A sprinkler pipe on top of a firefighting robot is to have three plain raised bands round it. They are there for appearance and carry no load.

- Pipe: stainless, 20 mm outside, upright. Heights are from its lower end.
- The bands start at 28, 54 and 87 mm.
- A 20 mm round side port occupies 64 to 84 mm, and is fitted after the bands.
- The pipe begins to bend at 98 mm.
- The bands go on from the lower end and must never slip or rattle.
- Hands touch them; water and heat reach them; the pipe is painted afterwards.
- 120 bands a year.

The middle band has the least room: it starts at 54 mm and must end before the side port at 64. A length of 8 mm leaves 2 mm there, and the top band ends 3 mm short of the bend. All three are alike, so one piece covers every position.

Each is a ring turned from 304 bar, the pipe's own material, so it can be welded on and painted with it. Welding also means that nothing can slip or rattle.

The bore is 20.2 mm, which slides over the 20 mm pipe by hand. The outside is 25 mm, so the band stands 2.5 mm proud. Both outer edges have a 0.8 mm chamfer, which is kinder to hands and holds paint better than a sharp corner.

The part in build123d (millimetres):

```python
"""Riser collar."""

from functools import cache
from math import radians, sin, tan
from build123d import *

RISER_D = 20
COLLAR_D = 25
COLLAR_L = 8


def face_of(edges, plane=Plane.XY):
    face = Face(Wire(edges))
    return plane * (face if face.normal_at().Z > 0 else -face)


def outline(corners, plane=Plane.XY):
    """A sketch through (u, v) or (u, v, corner radius)."""
    ends = []
    for before, (u, v, *r), after in zip([corners[-1], *corners], corners, [*corners[1:], corners[0]]):
        p = Vector(u, v)
        a, b = (Vector(*before[:2]) - p).normalized(), (Vector(*after[:2]) - p).normalized()
        half = radians(a.get_angle(b)) / 2
        ends.append((p + a * (r[0] / tan(half)), p + (a + b).normalized() * (r[0] / sin(half) - r[0]), p + b * (r[0] / tan(half))) if r else (p,))
    edges = []
    for this, following in zip(ends, [*ends[1:], ends[0]]):
        edges += [Edge.make_three_point_arc(*this)] if len(this) == 3 else []
        edges += [Edge.make_line(this[-1], following[0])] if (this[-1] - following[0]).length > 1e-6 else []
    return face_of(edges, plane)


def half_section(*corners):
    """The sketch of a turned piece, through (diameter, z) or (diameter, z, chamfer)."""
    points, flat = [], [Vector(c[0] / 2, c[1]) for c in corners]
    for k, c in enumerate(corners):
        near = (flat[k - 1], flat[(k + 1) % len(flat)])
        points += [flat[k] + (n - flat[k]).normalized() * c[2] for n in near] if len(c) == 3 else [flat[k]]
    return outline([(p.X, p.Y) for p in points], Plane.XZ)


@cache
def make_riser_collar():
    with BuildPart() as part:
        revolve(half_section((RISER_D + 0.2, 0), (COLLAR_D, 0, 0.8), (COLLAR_D, COLLAR_L, 0.8), (RISER_D + 0.2, COLLAR_L)), Axis.Z)
    return part.part


result = make_riser_collar()
```
